When a barber chair reclines, a panel swings up behind the client's lower legs. The panel carries a small pad, and this is its cushioning.

- Backing: a 12 mm plywood board, about 274 mm wide near the top, narrower towards the bottom, and about 78 mm high, with gently bowed long edges and rounded corners. The cushioning is glued to it.
- Cover: 1 mm thick, pulled over and stapled behind the board.
- Load: the lower legs of a 180 kg client, about 200 N, resting for up to an hour.
- The chair's folding footrest, when turned up, comes to rest against the covered pad. It must land softly.
- Quantity: 1,200 a year.

Two hundred newtons over the whole pad would be about 10 kPa, but two calves, each pressed to about 80 mm wide, cover only part of it and bring about 16 kPa. That is not light. Ordinary seat foam gives 40% at about 4 kPa and would go flat against the board, so this modest depth is enough only in a firm foam. The moulder must be told to make it to about 16 kPa at 40% compression, which leaves about 8 mm under the calves. The foam is 14 mm thick along the middle and thins to about 10 mm towards the upper and lower edges. The calves rest on a soft crown and not on an edge. Towards the sides the top falls by another 1.5 mm or so.

The outline follows the board exactly, tapering downward, so the cover can be pulled tight over both without a ridge. The front edge is rounded to 6 mm for the same reason, and because bare legs rub there.

I mould it, since the crown runs in both directions and would be slow to trim from sheet. The back is flat for gluing. The rounded upper edge catches the folded footrest, where the foam is about 10 mm thick, so metal lands on padding.

The model, in CadQuery:

```python
"""Calf pad foam, lying on its back: x across, y up the panel, z towards the legs, from the back of the board."""

import cadquery as cq

COVER = 1

# half the plan; (y, height) along the middle; its fall to the sides; radius of the front edge; board
plan = [(0, -43), (121, -34), (143, 33), (0, 44)]
middle_radius, corner_radius = 1200, 14
crown = [(-50, 21), (0, 27), (50, 21)]
fall = 2
roll = 7
board = 12

whole = plan + [(-x, y) for x, y in reversed(plan) if x]
half = max(x for x, y in plan) + 10

# The crowned face, lofted from the pad's lower edge to its upper edge
top = cq.Workplane("XZ")
for y, height in crown:
    edge = height - COVER - fall
    top = (
        top.copyWorkplane(cq.Workplane("XZ", origin=(0, y, 0)))
        .moveTo(-half, edge)
        .lineTo(-half, -5)
        .lineTo(half, -5)
        .lineTo(half, edge)
        .spline([(0, height - COVER), (-half, edge)], includeCurrent=True)
        .close()
    )
top = top.loft()

# The foam lies on the board, one cover thickness inside the plan
piece = (
    cq.Workplane("XY", origin=(0, 0, board))
    .polyline(whole)
    .close()
    .offset2D(-COVER)
    .extrude(50)
)
piece = piece.edges("|Z").edges("not(<Y or >Y)").fillet(corner_radius - COVER)
piece = piece.edges("|Z").edges("<Y or >Y").fillet(middle_radius - COVER)
piece = piece.intersect(top)
piece = piece.faces(">Z").edges().fillet(roll - COVER)

result = piece
```
